- Cap of a small storage bottle that stays on the electrode's shaft and seals round it.
- Shaft: 12 mm across. The collar slides along it by hand, at about 5 N.
- Seal on the shaft: an O-ring, 11.5 mm inside and 2 mm thick.
- Bottle: GL18 neck, thread 17.8 mm across with 3 mm pitch. Its rim seals on a flat soft liner, 18.45 mm across and 1 mm thick with a 12.4 mm hole, 7 mm above the collar's lower edge.
- The liner must stay in the collar when the bottle is off, and the O-ring must not drop out.
- Unscrewing takes about 200 N mm between two fingers.
- Wetted by potassium chloride solution and water-based samples.
- 8,000 a year.

Salt solution and samples wet it all day, so it is polypropylene.

From below there are three steps. The GL18 thread, 18.2 mm across, runs 7 mm up. Above it a 1 mm groove, 18.45 mm across, takes the liner, which snaps in behind the thread's last crest. Next comes the O-ring's groove, 15.3 mm across and 2.5 mm high. The liner forms that groove's floor, so no separate retainer is needed and the ring goes in from below.

Between groove and shaft there is 1.65 mm for a 2 mm ring. The 0.35 mm of squeeze, 17 %, seals and still lets the collar slide. The bore is 12.4 mm, 0.2 mm clear of the shaft all round.

Outside it is 22 mm across for the fingers and 10 mm high, with a smaller boss up to 12 mm that covers the ring. The thread's core unscrews. The liner's groove can't be moulded with it: a disc 18.45 mm across would have to come out past thread crests about 16 mm across, which stretches them by some 15 %, and polypropylene strips off undercuts of only a few per cent. So the core is 15.3 mm across from the thread's end up through the O-ring's groove, and the liner's groove is turned out after moulding.

The part in build123d (millimetres):

```python
"""Collar. The storage bottle's cap. Its liner snaps in behind the thread's crest, under the O-ring."""

from build123d import *

SHAFT_HOLE = 12.4
SHAFT_D = 12
COLLAR_D = 22
COLLAR_H = 10
COLLAR_BOSS = 17.5
COLLAR_TOP = 12
CAP_THREAD = 18.2
THREAD_L = 7
LINER_D, LINER_T, RING_W = 18.45, 1, 2.5  # the liner seals the bottle's rim and closes the O-ring's groove


def turned(*profile):
    """A round part from its half section (r, z)."""
    with BuildPart() as part:
        with BuildSketch(Plane.XZ):
            Polygon(*profile, align=None)
        revolve()
    return part.part


groove, low, high = SHAFT_D / 2 + 1.65, THREAD_L + LINER_T, THREAD_L + LINER_T + RING_W
with BuildPart() as collar:
    add(turned((CAP_THREAD / 2, 0), (COLLAR_D / 2, 0), (COLLAR_D / 2 - 0.15, COLLAR_H), (COLLAR_BOSS / 2, COLLAR_H), (COLLAR_BOSS / 2, COLLAR_TOP), (SHAFT_HOLE / 2, COLLAR_TOP),
               (SHAFT_HOLE / 2, high), (groove, high), (groove, low), (LINER_D / 2, low), (LINER_D / 2, THREAD_L), (CAP_THREAD / 2, THREAD_L - 0.2)))
    fillet([collar.edges().filter_by(GeomType.CIRCLE).filter_by_position(Axis.Z, z, z).sort_by(SortBy.RADIUS)[-1] for z in (COLLAR_H, COLLAR_TOP)], 1)

result = collar.part
```
